The cast base of a robot is open at the back. A frame is needed there to carry the connector panel and give cables and circuit boards room behind it.

Heights are from the base's foot, widths from its centre line, depth from the base's rear face.

- The outer outline of the base's rear end, half of it: (0, 10), (52, 12), (73, 75), (73, 204), (0, 206.5), with 14 mm corner radii. The outside should follow it.
- Base: M4 threads at (±54, 51) and (±62, 170); 4 mm pins at (±66, 100), standing out up to 5 mm.
- Panel: six M4 screws at (±49, 24), (±66, 100), (±64, 196), with a foam gasket.
- The panel's seat lies 30 to 40 mm behind the base.
- It must stay on the base when the panel is off.
- An M4 earth thread inside, and an M6 thread for a vent on top.
- IP54; heavy plugs are pulled by hand.
- 1,500 a year.

A ring with posts and lugs inside suits a casting. At this number a steel die pays, and A356 matches the base in earthing and paint. I set the depth at 35 mm.

Everything is shaped to draw straight out, without a core. The outside narrows toward the panel and the room widens toward it, both at 1.5°. So the wall grows from 4 mm at the panel to 5.8 mm at the base.

Six posts, 15 mm across at the base and about 13 at the panel, take the panel screws in threads 11 mm deep. Two of them also hold the reamed pin holes on the other side. Four lugs, only 6 mm high, take the box's own screws, so it stays on when the panel comes off. A fifth lug has the earth thread.

The vent's thread has a flat seat, 13 mm across and milled square to it at a height of 203.3 mm. The cast top leans 2.5° to the thread, which alone would leave a gap of 0.5 mm at one side of an 11 mm vent head, too much for its seal to keep IP54. The seat is 0.6 mm under the lowest cast metal there, so it also cleans up on a casting that comes out a little low, and it leaves 3.6 mm of wall for the thread.

Both faces carry 2 mm of stock and are milled flat: one for sealant against the base, the other for the gasket.

The model, in FreeCAD:

```python
"""Rear box."""

import math
import FreeCAD as App
import Part
from FreeCAD import Vector

DRAFT = 2
PITCH = {4: 0.7}
CLEAR = {4: 4.5}
LEAD = 0.5  # lead-in chamfer
STOCK = 2  # cast metal that is machined off
BOX_OUTLINE = [(0, 10), (52, 12), (73, 75), (73, 204), (0, 206.5)]  # half of the rear box, across and up
BOX_L = 35
BOX_WALL = 4
BOX_CORNER = 14
BOX_SCREWS = [(way * y, z) for y, z in ((49, 24), (66, 100), (64, 196)) for way in (-1, 1)]
BOX_VENT = Vector(48, 203.3, 26)  # the milled seat on top of the rear box, 0.6 under the lowest cast metal there
BOX_EARTH, BOX_LUG = (60, 76), (20, 6)  # the box's earth screw and its lug
BOX_BOLTS, BOX_PINS = [(way * y, z) for y, z in ((54, 51), (62, 170)) for way in (-1, 1)], BOX_SCREWS[2:4]  # on like lugs, they hold the box when the panel is off


def block(x0, x1, y0, y1, z0, z1):
    return Part.makeBox(x1 - x0, y1 - y0, z1 - z0, Vector(x0, y0, z0))


def rod(d, z0, z1, at=(0, 0), draft=0):
    """A cylinder along z; with draft it widens toward z1."""
    if draft:
        cone = Part.makeCone(d / 2, d / 2 + (z1 - z0) * math.tan(math.radians(draft)), z1 - z0)
        # the seam lies toward the side wall, where it splits no face
        turn = App.Rotation(Vector(0, 0, 1), 180 if at[0] < 0 else 0)
        cone.Placement = App.Placement(Vector(*at, z0), turn)
        return cone
    return Part.makeCylinder(d / 2, z1 - z0, Vector(*at, z0))


def box_section(z, less=0):
    """The rear box seen from behind."""
    outline = BOX_OUTLINE + [(-u, v) for u, v in BOX_OUTLINE[-2:0:-1]]
    points = [Vector(u, v, z) for u, v in outline]
    corners = []
    for i, point in enumerate(points):
        before = (point - points[i - 1]).normalize()
        after = (points[(i + 1) % len(points)] - point).normalize()
        n1, n2 = Vector(-before.y, before.x, 0), Vector(-after.y, after.x, 0)
        inward = (n1 + n2) * (1 / (1 + n1.dot(n2)))
        if abs(point.x) > 1:
            centre, r = point + inward * BOX_CORNER, BOX_CORNER - less
            middle = (n1 + n2).normalize()
            corners.append([centre - n * r for n in (n1, middle, n2)])
        else:
            corners.append([point + inward * less])
    edges = []
    for corner, following in zip(corners, corners[1:] + corners[:1]):
        if len(corner) == 3:
            edges.append(Part.Arc(*corner).toShape())
        edges.append(Part.LineSegment(corner[-1], following[0]).toShape())
    return Part.Wire(edges)


def rear_box_casting(over=0):
    """The frame behind the base, z = 0 at its front face; over: metal beyond both faces."""
    slope = math.tan(math.radians(DRAFT - 0.5))
    ends = (-over, BOX_L + over)
    room = Part.makeLoft([box_section(z, BOX_WALL + (2 * BOX_L - z) * slope) for z in ends], True, True)
    for at in BOX_SCREWS:
        room = room.cut(rod(15, -over, BOX_L + over, at, 0.5 - DRAFT))
    for at in (BOX_EARTH, *BOX_BOLTS):
        room = room.cut(rod(BOX_LUG[0], -over, BOX_LUG[1], at, 0.5 - DRAFT if over is None else -(DRAFT)))
    outside = Part.makeLoft([box_section(z, z * slope) for z in ends], True, True)
    return outside, room


outside, room = rear_box_casting(STOCK)
box = outside.cut(room)

# front face and panel face
box = box.cut(block(-75, 75, 8, 208, -10, 0))
box = box.cut(block(-75, 75, 8, 208, BOX_L, BOX_L + 10))

cuts = []

# dowels
for at in BOX_PINS:
    cuts.append(rod(4, 0, 6, at))
    cuts.append(rod(4 - 0.2, 0, 6 + 1, at))
    cuts.append(Part.makeCone(2 + LEAD, 2, LEAD, Vector(*at, 0)))

# screws
for at in BOX_BOLTS:
    cuts.append(rod(CLEAR[4], 0, BOX_LUG[1], at))

# panel
for at in BOX_SCREWS:
    cuts.append(rod(4, BOX_L - 11, BOX_L, at))
    cuts.append(rod(4 - PITCH[4], BOX_L - 11 - 2 * PITCH[4], BOX_L, at))

# earth
cuts.append(rod(4, 0, BOX_LUG[1], BOX_EARTH))

# vent's seat and vent
cuts.append(Part.makeCylinder(13 / 2, 3, BOX_VENT, Vector(0, 1, 0)))
cuts.append(Part.makeCylinder(6 / 2, 7, BOX_VENT, Vector(0, -1, 0)))

for shape in cuts:
    box = box.cut(shape)

result = box
Part.show(result)
```
